A telescopic thigh rod needs an inner stage that slides 51.5 mm out of the rod's lower end and can't come out. Measure from the shoulder where a 3 mm thick piston, tapped M2.5, is screwed on. With the stage drawn out, a fixed gland stands from 51.5 to 58 mm; its bore is 3.3 mm, opening at the inner end in a 60° countersink 3.8 mm wide. Beyond it the rod's bore is 4.1 mm and stays straight for 136 mm from the rod's end. The piston sees a side force of about 18 N at every stride, for a million strides, and 10,000 pieces are made a year.

Bending decides this pin. Drawn out, 18 N acts 53 mm from the gland's mouth: 950 N mm, which is 300 MPa in a 3.2 mm shank, repeated a million times. Soft steel would be marginal, so I use 23MnB4 hardened to 36 HRC and plated with zinc.

The shank slides in the gland with 0.1 mm of play. A 3.8 mm head is too big for the gland and runs freely in the rod. It is 30 mm long, so gland and head share the bending moment as a couple of 950 / 36 = 26 N. Pushed right in, it ends 86.5 mm up the rod, well within the straight part.

The change of section under the head bends too, so a 60° cone and a 1 mm radius replace a square step, and the cone seats in the countersink. Heading suits the form: shank and tip are extruded from wire of the head's size, and the M2.5 thread is rolled.

The model, in CadQuery:

```python
"""Tail pin."""

import math
import cadquery as cq

TAIL_D = 3.2
TAIL_HEAD = (3.8, 30)
TAIL_THREAD = (2.5, 0.45)
TAIL_CONE, TAIL_BLEND = 60, 1  # every stride bends the pin under its head, so a cone and a radius lead into the shank; the gland is countersunk to suit
GLAND_T = 1.5
GLAND_L = 5
PISTON_T = 3
GUIDE_END = 58
ROD_SHALLOWEST = 5
TAIL_TRAVEL = GUIDE_END - ROD_SHALLOWEST - GLAND_T


def tan(a):
    return math.tan(math.radians(a))


def turned(*outline):
    """A half section of (radius, z), revolved about z."""
    return cq.Workplane("XZ").polyline(outline).close().revolve(360, (0, 0, 0), (0, 1, 0))


def tail_outline():
    """The tail pin as (radius, z), from its tip; z = 0 is the shoulder that the piston is screwed against."""
    tip, r, head, neck = TAIL_THREAD[0] / 2, TAIL_D / 2, TAIL_HEAD[0] / 2, TAIL_TRAVEL + GLAND_T + GLAND_L
    return [(tip, 0.2 - PISTON_T), (tip, 0), (r, 0), (r, neck - (head - r) / tan(TAIL_CONE / 2)), (head, neck), (head, neck + TAIL_HEAD[1] - 0.4), (head - 0.4, neck + TAIL_HEAD[1])]


outline = tail_outline()
pin = (
    turned((0, outline[0][1]), *outline, (0, outline[-1][1]))
    .edges(cq.selectors.NearestToPointSelector((0, 0, outline[3][1])))
    .fillet(TAIL_BLEND)
)

result = pin
```
